Lowest structural member of a round indoor delivery robot; 3,000 a year. Datum: robot axis, y forward in travel, underside 82 mm above the floor. The rear skirt leads; "front" is the door's side, at −y.
- Castors below: M6 on 48 × 48 at (0, ±168) and (±125, 112). One may briefly take 290 N.
- Wheel-arm brackets above: M6 at x ±140 and ±154, y 155.
- Pillars: M6 screws from below at (±106, ±175).
- M5: battery tray (±85, 12 and 48), gate (±48, 169), front skirt from below (±62, −210), (±185, −116).
- M4: motor driver (±71, −122 and −182), rubber stops (±147, 102), cable clips (±115.5, −70).
- Rear skirt: level M4 screws at (±95, 210); its lugs slide under the plate at (±62, 210), (±185, 116).
- Lugs of both skirts: 20 wide; their roots begin 7 mm outward of these places, along y.
- Wheels 140 × 45 at x ±190 and arms 30 wide at ±147 rise and fall 20; motor leads leave inward at y 0.
- Dock contacts: keep |x| < 45 free beyond |y| 215.
- Skirt inside radius: 241.

Nearly everything here screws into one flat piece, so I make it thick enough to hold its own threads: 8 mm mild steel, laser cut, drilled and tapped in a jig, and zinc plated. An M6 screw then gets full thread without nuts.

Strength follows easily. A castor with 290 N between pillars 212 mm apart gives 290 × 212 / 4 = 15.4 N m. Taken by a strip only 60 mm wide, that is 24 MPa. The thickness also lets the rear skirt's M4 screws enter the edge at mid-height, with 9 mm of thread.

The outline is a 472 mm disc. Two stepped wells leave 3 mm beside each tyre and 4 mm beside each arm, with a notch inward for the motor lead. Notches in the rim make room for the dock contacts, the roots of the skirts' lugs and the rear screw seats. Outline corners are rounded by 1 mm.

The model, in build123d:

```python
"""Base plate."""

from math import copysign, cos, radians, sin, tan
from build123d import *

FAR = 300  # beyond the robot's radius
WHEEL_D = 140
WHEEL_W = 45
WHEEL_X = 190
AXLE_FLAT = 6
AXLE_Z = WHEEL_D / 2
ARM_X = 147
ARM_W = 30
ARM_H = 20
ARM_REACH = 155
ARM_SWING = 7.5
BLOCK_H = 30
PIVOT_Y, PIVOT_Z = ARM_REACH, AXLE_Z + AXLE_FLAT + BLOCK_H + ARM_H / 2
DROOP = (15, 8)
CASTOR_R = 168
CASTOR_ANGLES = (0, 132, 180, 228)
CASTOR_PITCH = 48
FOOT_HOLE = 15
BASE_Z, BASE_T, BASE_PLATE_R = 82, 8, 236
BASE_TOP = BASE_Z + BASE_T
PILLAR_AT = (212, 350)
SKIRT_LUGS, LUG_W, LUG_LAND = [(62, -210), (185, -116)], 20, 7
WELL_X, WELL_Y, WELL_Z, WELL_D, WELL_THREAD = 95, 210, BASE_Z + BASE_T / 2, 10, 9  # the rear skirt's two screws go level into the base plate's edge
CONTACT_TAG_X = 39
CLEVIS_PITCH = 14
CLIP_AT = (105, -70)
CLIP_REACH = 10.5
BATTERY, BATTERY_Y, STRAP_W, STRAP_SCREW_X, PAD_T = (140, 244.4, 122.4), 30, 60, 85, 2
GATE_SCREW_X = 48
GATE_Y = BATTERY_Y + BATTERY[1] / 2 + PAD_T
DRIVER_AT = (0, -152)
DRIVER_PITCH = (142, 60)
SIDES = (-1, 1)


def polar(r, angle):
    """A place in plan; angles count from -y toward +x."""
    return r * sin(radians(angle)), -r * cos(radians(angle))


def grid(dx, dy, at=(0, 0)):
    return [(at[0] + i * dx / 2, at[1] + j * dy / 2) for i in SIDES for j in SIDES]


def both_sides(points):
    return [(side * p[0], *p[1:]) for side in SIDES for p in points]


def turned(profile, arc=360):
    """A body of revolution through (radius, height), where a third number rounds the corner; part of a turn lies evenly about -y."""
    with BuildPart() as body:
        with BuildSketch(Plane.XZ.rotated((0, 0, -90 - arc / 2))) as outline:
            Polygon(*[corner[:2] for corner in profile], align=None)
            for r, z, rounding in (corner for corner in profile if len(corner) == 3):
                fillet(outline.vertices().sort_by_distance((r, z))[0], rounding)
        revolve(axis=Axis.Z, revolution_arc=arc)
    return body.part


def plate(outline, thickness, holes):
    """A flat plate with holes as (diameter, places); 3, 4, 5 and 6 are tapped."""
    with BuildPart() as flat:
        with BuildSketch():
            add(outline)
            for d, places in holes:
                with Locations(*places):
                    Circle(d / 2, mode=Mode.SUBTRACT)
        extrude(amount=thickness)
    return flat.part


def tapped(at, way, d, depth):
    """A blind tapped hole: the thread, and the tap drill three pitches deeper."""
    core, deep = (d - PITCH[d]) / 2, depth + 3 * PITCH[d]
    return Plane(at, z_dir=way) * turned([(0, 0), (d / 2, 0), (d / 2, depth), (core, depth), (core, deep), (0, deep + core * tan(radians(31)))])


def arm_meets(gap):
    """How far from the pivot the arm's face, at the end of its swing, meets a level face that lies gap above or below the pivot."""
    return (gap - ARM_H / 2 / cos(radians(ARM_SWING))) / tan(radians(ARM_SWING))


PITCH = {3: 0.5, 4: 0.7, 5: 0.8, 6: 1}  # ISO 261, coarse
CASTOR_SCREWS = [p for a in CASTOR_ANGLES for p in grid(CASTOR_PITCH, CASTOR_PITCH, polar(CASTOR_R, a))]
CLEVIS_SCREWS = both_sides([(ARM_X + k * CLEVIS_PITCH / 2, PIVOT_Y) for k in SIDES])
STRAP_SCREWS = grid(2 * STRAP_SCREW_X, STRAP_W - 24)
DROOPS = both_sides([(ARM_X, round(PIVOT_Y - arm_meets(PIVOT_Z - BASE_TOP - DROOP[1]) + DROOP[0] / 2, 1))])
LUGS = [(way * x, way * y) for way in (1, -1) for x, y in both_sides(SKIRT_LUGS)]
GATE_SCREWS = both_sides([(GATE_SCREW_X, GATE_Y + FOOT_HOLE)])
CLIP_SCREWS = both_sides([(CLIP_AT[0] + CLIP_REACH, CLIP_AT[1])])
TRAY_SCREWS = [(x, y + BATTERY_Y) for x, y in STRAP_SCREWS]

with BuildSketch() as outline:
    Circle(BASE_PLATE_R)
    wheel, arm = WHEEL_X - WHEEL_W / 2 - 3, ARM_X - ARM_W / 2 - 4
    well = [(FAR, -80), (FAR, 76), (wheel, 76), (wheel - 5, 70), (arm, 70), (arm, 11), (98, 11), (98, -13), (arm, -13), (arm, -38), (wheel, -38), (wheel, -80)]  # wheel, arm and motor lead
    Polygon(*well, align=None, mode=Mode.SUBTRACT)
    Polygon(*[(-x, y) for x, y in well[::-1]], align=None, mode=Mode.SUBTRACT)
    with Locations((0, -BASE_PLATE_R), (0, BASE_PLATE_R)):
        Rectangle(2 * CONTACT_TAG_X + 14, 50, mode=Mode.SUBTRACT)  # charging strips
    with Locations(*[(x, y + copysign(LUG_LAND + 20, y)) for x, y in LUGS]):
        Rectangle(LUG_W + 3, 40, mode=Mode.SUBTRACT)  # roots of the skirt's lugs
    with Locations(*both_sides([(WELL_X, WELL_Y + 20)])):
        Rectangle(WELL_D + 20, 40, mode=Mode.SUBTRACT)  # seats of the rear skirt's wells
    fillet(outline.vertices(), 1)
with BuildPart() as base:
    add(plate(outline.sketch, BASE_T, [(6, CASTOR_SCREWS + CLEVIS_SCREWS), (6.6, grid(*PILLAR_AT)), (5, TRAY_SCREWS + GATE_SCREWS + both_sides(SKIRT_LUGS)),
                                       (4, DROOPS + CLIP_SCREWS + grid(*DRIVER_PITCH, DRIVER_AT))]))
    add([tapped((side * WELL_X, WELL_Y, WELL_Z - BASE_Z), (0, -1, 0), 4, WELL_THREAD) for side in SIDES], mode=Mode.SUBTRACT)

result = base.part
```
